- One sheet of a servo motor's stator core, 100 mm long. Angles count from the middle of a slot.
- Housing: 76 mm bore, heated for fitting; the core is to be 0.1 mm tight.
- Rotor: 43 mm outside, six poles, 1.5 mWb each; keep 0.4 to 0.6 mm of air.
- Winding: 18 equal slots, each for 54 wires of 0.79 mm over the enamel, fed in singly from the bore; 0.25 mm lining, 0.5 mm wedge.
- A 2 × 2 mm key, centred on the 76 mm circle at 230 degrees, carries 14 N m.
- The field alternates at 150 Hz.
- The sheets must be lined up in a stack and held together.
- Enough sheets for 1,000 cores a year.

At 150 Hz, eddy currents call for thin, insulated sheet. M400-50A at 0.5 mm makes the core from 200 sheets, with a varnish that insulates and bonds them. That is 200,000 a year, so a progressive die pays.

The bore is 44 mm, for 0.5 mm of air. The teeth are parallel, 4 mm wide. One pole's flux spread over three of them gives 1.5 mWb / (3 × 4 × 100 mm²) = 1.25 T on average. Half of it returns through the 5.25 mm back: 1.4 T.

The slots end 32.8 mm from the axis and leave about 46 mm² inside the lining. Their 2 mm mouths pass the wire, and the tooth tips hold the wedge.

Three round notches in the rim take stacking pins. They and the key's notch lie behind teeth, where the back is deepest.

The part in CadQuery (millimetres):

```python
"""Stator lamination."""

import math
import cadquery as cq

STATOR_SEAT_D = 76
STATOR_KEY = 2
STATOR_KEY_ANGLE = 315
POWER_ANGLE = 115
SHEET = 0.5
STATOR_BORE, SHRINK = 44, 0.1
SLOTS, SLOT_MOUTH, SLOT_START, SLOT_END, SLOT_R, TOOTH_W = 18, 2, 23, 32.8, 1.5, 4
SLOT_PITCH = 360 / SLOTS
NOTCHES, NOTCH_D = 3, 2.5
POLES = 6
POLE_PITCH = 360 / POLES
PHASE_TURN = {phase: POWER_ANGLE - POLE_PITCH / 2 + k * 2 * SLOT_PITCH for k, phase in enumerate("WUV", -1)}
BOND_LINE = 0.05


def key_seat(play):
    """The stator key's section with that play all round; it lies along x, half in the stack and half in the housing."""
    half, middle = STATOR_KEY / 2 + play, STATOR_SEAT_D / 2
    return [(middle - half, -half), (middle + half, -half), (middle + half, half), (middle - half, half)]


def slot_flank(u):
    """Half the width of a slot at u from the axis; the teeth are parallel."""
    half = math.radians(SLOT_PITCH / 2)
    return u * math.tan(half) - TOOTH_W / 2 / math.cos(half)


SLOT = [(STATOR_BORE / 2 - 1, -SLOT_MOUTH / 2), (SLOT_START, -SLOT_MOUTH / 2),
        (SLOT_START, -slot_flank(SLOT_START)), (SLOT_END, -slot_flank(SLOT_END)),
        (SLOT_END, slot_flank(SLOT_END)), (SLOT_START, slot_flank(SLOT_START)),
        (SLOT_START, SLOT_MOUTH / 2), (STATOR_BORE / 2 - 1, SLOT_MOUTH / 2)]

lamination = (
    cq.Workplane("XY")
    .circle((STATOR_SEAT_D + SHRINK) / 2)
    .circle(STATOR_BORE / 2)
    .extrude(SHEET)
)

slot = cq.Workplane("XY").polyline(SLOT).close().extrude(SHEET).edges("|Z").edges(">X").fillet(SLOT_R)
for i in range(SLOTS):
    lamination = lamination.cut(slot.rotate((0, 0, 0), (0, 0, 1), i * SLOT_PITCH))

# for the stacking pins
notches = (
    cq.Workplane("XY")
    .polarArray(STATOR_SEAT_D / 2, SLOT_PITCH / 2, 360, NOTCHES)
    .circle(NOTCH_D / 2)
    .extrude(SHEET)
)
key = (
    cq.Workplane("XY")
    .polyline(key_seat(BOND_LINE))
    .close()
    .extrude(SHEET)
    .rotate((0, 0, 0), (0, 0, 1), STATOR_KEY_ANGLE - PHASE_TURN["U"])
)

result = lamination.cut(notches).cut(key)
```
